A left and a right wedge lift a platform to focus a microscope. Each slides 10 mm along y on its plate (z 0) and lets two rollers down by 3 mm. y 0 is midway between the rollers at the top of the lift.

- Rollers: 8 mm across, 3 mm wide, at y ±20, axes at z 12 when raised; about 1 N each.
- Guide: crossed rollers of 2 mm, preloaded, in 90 degree vees. Their line is at z 3, 0.5 mm outside the wedge's outer face.
- Width between the guide's gap and the inner supports: 5.5 mm.
- Yoke: rests at z 6.5 from y -44 to -35, with M2 clearance holes at y -41.8 and -37.2.
- Cross tie: meets the inner face at y 28, z 3, with an M2 thread.
- Vacuum of 1e-6 mbar, bake 80 °C, no common grease.
- 40 a year.

Lifting 3 mm in 10 mm sets the slope at 0.3. The wedge is also a bearing race for preloaded rollers, so it is milled from 440C, hardened to 58 HRC and ground on vees, sides and ramps.

Two equal ramps, 40 mm apart, keep the platform level. Each is 13.75 mm long, so the roller's contact stays 1.6 mm or more from either end. The top lies at 8.7 mm and the low parts at 4.6 mm.

The guide needs a vee on one side only. With vees on both sides the same piece serves left and right, which saves a second drawing. About 3.1 mm of metal remains between their relief slots, which give the grinding wheel a way out.

The underside lies at z 0.5, clear of the plate, so only the rollers guide it. The yoke's seat has two M2 threads, and a 2.4 mm hole near the rear passes the tie's screw.

CAD program (build123d, mm):

```python
"""Wedge. Grooved on both sides, so that one piece serves left and right."""

from math import atan, cos
from build123d import *

CLEAR = {2: 2.4, 3: 3.4, 4: 4.5, 6: 6.6}
RAIL_W = 5.5
RAIL_H = 6
RAIL_L = 105
GAP = 1
ROLLER = 2
RELIEF_W = 0.4
RELIEF = 1.7
FLOAT = 0.5
DRIVE_H = FLOAT + RAIL_H
SLOPE = 0.3
RAMP = atan(SLOPE)
WEDGE_FRONT = -44
WEDGE_BACK = 31
WEDGE_SEAT = DRIVE_H
WEDGE_LOW = 4.6
WHEEL_D = 8
WHEEL_Y = 20
WHEEL_Z = 12
RAMP_TOP = WHEEL_Z + 3 * SLOPE - WHEEL_D / 2 / cos(RAMP)  # 3 past the roller's axis
RAMP_L = (RAMP_TOP - WEDGE_LOW) / SLOPE
YOKE_W = 9
YOKE_SCREWS = (-41.8, -37.2)
YOKE_BACK = WEDGE_FRONT + YOKE_W
WEDGE_PROFILE = [(WEDGE_FRONT, FLOAT, 0), (WEDGE_BACK, FLOAT, 0), (WEDGE_BACK, RAMP_TOP, 0), (WHEEL_Y + 3, RAMP_TOP, 0),
                 (WHEEL_Y + 3 - RAMP_L, WEDGE_LOW, 2), (4 - WHEEL_Y, WEDGE_LOW, 2), (4 - WHEEL_Y, RAMP_TOP, 0), (3 - WHEEL_Y, RAMP_TOP, 0),
                 (3 - WHEEL_Y - RAMP_L, WEDGE_LOW, 2), (YOKE_BACK + 1.5, WEDGE_LOW, 2), (YOKE_BACK, WEDGE_SEAT, 0), (WEDGE_FRONT, WEDGE_SEAT, 0)]
TIE_Y = 28
DOWN = (Align.CENTER, Align.CENTER, Align.MAX)


def rounded(corners):
    """Sketches a polygon from corners (x, y, radius)."""
    Polygon(*[c[:2] for c in corners], align=None)
    for x, y, r in corners:
        if r:
            fillet(vertices().sort_by_distance((x, y, 0))[0], r)


def level(z, points):
    return Locations(*[(x, y, z) for x, y in points])


def facing(way, points):
    """Places on a face that looks that way."""
    return Locations(*[Plane(p, z_dir=way) for p in points])


def bore(d, depth):
    Cylinder(d / 2, depth, align=DOWN, mode=Mode.SUBTRACT)


def vees(plane, centres, length):
    """90 degree raceways round the lines of the rollers, relieved at the root for the grinding wheel."""
    with BuildSketch(plane) as section, Locations(*centres):
        Rectangle(ROLLER, ROLLER, rotation=45)
        Rectangle(2 * RELIEF, RELIEF_W)
    extrude(section.sketch, length, both=True, mode=Mode.SUBTRACT)


with BuildPart() as wedge:
    with BuildSketch(Plane.YZ):
        rounded(WEDGE_PROFILE)
    extrude(amount=RAIL_W / 2, both=True)
    vees(Plane.XZ, [(s * (RAIL_W + GAP) / 2, RAIL_H / 2) for s in (-1, 1)], RAIL_L)
    with level(WEDGE_SEAT, [(0, y) for y in YOKE_SCREWS]):
        bore(2, WEDGE_SEAT)
    with facing((1, 0, 0), [(RAIL_W / 2, TIE_Y, RAIL_H / 2)]):
        bore(CLEAR[2], RAIL_W)

result = wedge.part
```
